- Houses the mains parts of a cabinet cooler, in cabinet air; 5 W of heat must get out. 3,000 a year.
- Datum: x from the middle, y from the front, z upwards. Room: x 30 to 217, z 480 to 759.
- Back wall at y 99: M4 at x 66, 186, z 510, 735. A screw head on a 9 mm washer stands on it at (167.5, 735).
- Lid's back at y 3.6: M4 at x 48.5, 202.5, z 527.5, 672.5; M3 at z 600.
- On the back (x, z): board on M3 at 65.5, 185.5 by 640, 720; transformer, M3 at (98, 606), (158, 606); capacitors, M4 at (79, 622), (177, 622), (81, 511), (81, 571); earths, M4 at (188, 562), (171, 568), (188, 530), (63, 570), (130, 735).
- A 40 x 80 capacitor lies along x at z 541, against the left wall.
- Leads in 14 mm grommet holes: bottom (x, y) (150, 52), (198, 66); left (y, z) (46, 522), (74, 628), (60, 725).

Five watts is little: spread over about 0.16 m² of steel it warms the walls by a few kelvin, so the box has no vents and stays closed. I fold it from 1.0 mm galvanised sheet and leave the zinc bare, so every earth stud and mounting screw bonds to it.

It measures 171 x 245 mm and reaches from the back wall to the lid. Only the left and right walls have front flanges, 15 mm wide and turned in, with pressed-in nuts for the lid. Top and bottom stay plain, which leaves the mouth open for fitting parts and tools.

Studs and standoffs are pressed into the back, so each part goes on from the front with a nut or screw. A 10 mm hole clears the screw head behind.

Eight bridges are lanced from the sheet itself. Seven take cable ties on the side walls; the eighth stands at the end of the large capacitor and keeps it against the left wall.

CAD program (CadQuery, mm):

```python
"""Electrical box."""

import cadquery as cq

SHEET = 1.0  # every bend has an inside radius of one thickness
M4_HOLE = 4.5
M4_NUT_HOLE = 5.4
M3_NUT_HOLE = 4.2
FRONT = 2.4  # the lid's front face
BRIDGE_LENGTH, BRIDGE_WIDTH, BRIDGE_HEIGHT = 17, 4, 3
WALL_Y = 99
GROMMET_HOLE = 14
FIN_PITCH = 2
PACK_FINS = 25
PACKS = 7
COIL_LENGTH = PACKS * PACK_FINS * FIN_PITCH
COIL_SCREW = 7.5
CONDENSER_SCREW_Z = (490, 735)
BOX_LEFT, BOX_RIGHT, BOX_BOTTOM, BOX_TOP, BOX_FLANGE = 40, 211, 500, 745, 15
LID = 1.2
BOX_FRONT, BOX_FLOOR = FRONT + LID, WALL_Y - SHEET
LID_SCREW_X, LID_SCREW_Z, LID_KEEPER_Z = (48.5, 202.5), (527.5, 672.5), 600
BOX_SCREW_X, BOX_SCREW_Z = (66, 186), (510, 735)
BOARD_AT = (125.5, 680)
BOARD_SIZE = (130, 90)
BOARD_INSET = 5
TRANSFORMER_AT = (128, 606)
TRANSFORMER_FEET = 30
FAN_CAPACITOR_AT, CAPACITOR_EAR = {"inner fan": (79, 598), "outer fan": (177, 598)}, 24
RUN_CAPACITOR_AT = (81, 541)
RUN_CAPACITOR = (40, 80)
STRAP_HOLE = 30
EARTH_AT = {"supply": (188, 562), "compressor": (171, 568), "outer fan": (188, 530), "inner fan": (63, 570), "lid": (130, 735)}
FLOOR_GROMMETS = {"compressor": (150, 52), "outer fan": (198, 66)}
SIDE_GROMMETS = {"heater": (46, 522), "inner fan": (74, 628), "probes": (60, 725)}
RIGHT_TIES = {"outer fan": (68, 536), "supply": (42, 590), "alarm": (34, 636), "signals": (30, 672), "lid": (58, 714)}
LEFT_TIES = {"heater": (46, 575), "transformer": (35, 662)}
RIGHT, LEFT, INDOORS = 0, 180, -90  # the way a bridge rises, as a turn about z

CAPACITOR_STOP = (RUN_CAPACITOR_AT[0] + (RUN_CAPACITOR[1] + BRIDGE_WIDTH) / 2, BOX_FLOOR, RUN_CAPACITOR_AT[1])  # the can lies between it and the left wall
BOX_TIES = [((BOX_RIGHT - SHEET, y, z), LEFT) for y, z in RIGHT_TIES.values()] + [((BOX_LEFT + SHEET, y, z), RIGHT) for y, z in LEFT_TIES.values()]
LID_SCREWS = [(x, LID_KEEPER_Z) for x in LID_SCREW_X]
BOARD_HOLES = [(BOARD_AT[0] + u * (BOARD_SIZE[0] / 2 - BOARD_INSET), BOARD_AT[1] + v * (BOARD_SIZE[1] / 2 - BOARD_INSET)) for u in (-1, 1) for v in (-1, 1)]
TRANSFORMER_STUDS = [(TRANSFORMER_AT[0] + s * TRANSFORMER_FEET, TRANSFORMER_AT[1]) for s in (-1, 1)]
BOX_STUDS = {
    "fan capacitors": [(x, z + CAPACITOR_EAR) for x, z in FAN_CAPACITOR_AT.values()],
    "strap": [(RUN_CAPACITOR_AT[0], RUN_CAPACITOR_AT[1] + s * STRAP_HOLE) for s in (-1, 1)],
}


def block(x0, x1, y0, y1, z0, z1):
    return cq.Workplane("XY", origin=(x0, y0, z0)).box(x1 - x0, y1 - y0, z1 - z0, centered=False)


def pierce(work, plane, origin, points, d, reach=3):
    holes = cq.Workplane(plane, origin=origin).pushPoints(points).circle(d / 2).extrude(reach, both=True)
    return work.cut(holes)


def raise_bridge(work, at, turn, t=SHEET):  # straight ramps, as the turret's tool forms them
    """A lanced bridge for a cable tie, upright on a wall."""
    end, crest = BRIDGE_LENGTH / 2, BRIDGE_LENGTH / 2 - BRIDGE_HEIGHT
    arch = [(0, -end), (BRIDGE_HEIGHT, -crest), (BRIDGE_HEIGHT, crest), (0, end)]
    slot = block(-t, 0, -BRIDGE_WIDTH / 2, BRIDGE_WIDTH / 2, -end, end)
    band = (
        cq.Workplane("XZ")
        .polyline([(x - t, z) for x, z in arch] + arch[::-1])
        .close()
        .extrude(BRIDGE_WIDTH / 2, both=True)
    )
    slot, band = (tool.rotate((0, 0, 0), (0, 0, 1), turn).translate(at) for tool in (slot, band))
    return work.cut(slot).union(band)


bend = 2 * SHEET

# side walls with their front flanges
z0, z1 = BOX_BOTTOM + bend, BOX_TOP - bend
sides = (
    block(BOX_LEFT, BOX_RIGHT, BOX_FRONT, WALL_Y, z0, z1)
    .edges("|Z").fillet(2 * SHEET)
    .cut(block(BOX_LEFT + SHEET, BOX_RIGHT - SHEET, BOX_FRONT + SHEET, BOX_FLOOR, z0, z1).edges("|Z").fillet(SHEET))
    .cut(block(BOX_LEFT + BOX_FLANGE, BOX_RIGHT - BOX_FLANGE, BOX_FRONT - SHEET, BOX_FRONT + 2 * SHEET, z0, z1))
)

# bottom and top walls
x0, x1 = BOX_LEFT + bend, BOX_RIGHT - bend
ends = (
    block(x0, x1, BOX_FRONT, WALL_Y, BOX_BOTTOM, BOX_TOP)
    .edges("|X and >Y").fillet(2 * SHEET)
    .cut(block(x0, x1, BOX_FRONT, BOX_FLOOR, BOX_BOTTOM + SHEET, BOX_TOP - SHEET).edges("|X and >Y").fillet(SHEET))
)

box = sides.union(ends)

# front flanges
lip = (0, BOX_FRONT, 0)
box = pierce(box, "XZ", lip, [(x, z) for x in LID_SCREW_X for z in LID_SCREW_Z], M4_NUT_HOLE)
box = pierce(box, "XZ", lip, LID_SCREWS, M3_NUT_HOLE)

# back wall
wall = (0, WALL_Y, 0)
box = pierce(box, "XZ", wall, BOARD_HOLES, M3_NUT_HOLE)
box = pierce(box, "XZ", wall, [*BOX_STUDS["fan capacitors"], *BOX_STUDS["strap"], *EARTH_AT.values()], 4)
box = pierce(box, "XZ", wall, TRANSFORMER_STUDS, 3)
box = pierce(box, "XZ", wall, [(x, z) for x in BOX_SCREW_X for z in BOX_SCREW_Z], M4_HOLE)
box = pierce(box, "XZ", wall, [(COIL_LENGTH / 2 - COIL_SCREW, CONDENSER_SCREW_Z[-1])], 10)

# cable grommets
box = pierce(box, "XY", (0, 0, BOX_BOTTOM), list(FLOOR_GROMMETS.values()), GROMMET_HOLE)
box = pierce(box, "YZ", (BOX_LEFT, 0, 0), list(SIDE_GROMMETS.values()), GROMMET_HOLE)

for at, turn in [(CAPACITOR_STOP, INDOORS), *BOX_TIES]:
    box = raise_bridge(box, at, turn)

result = box
```
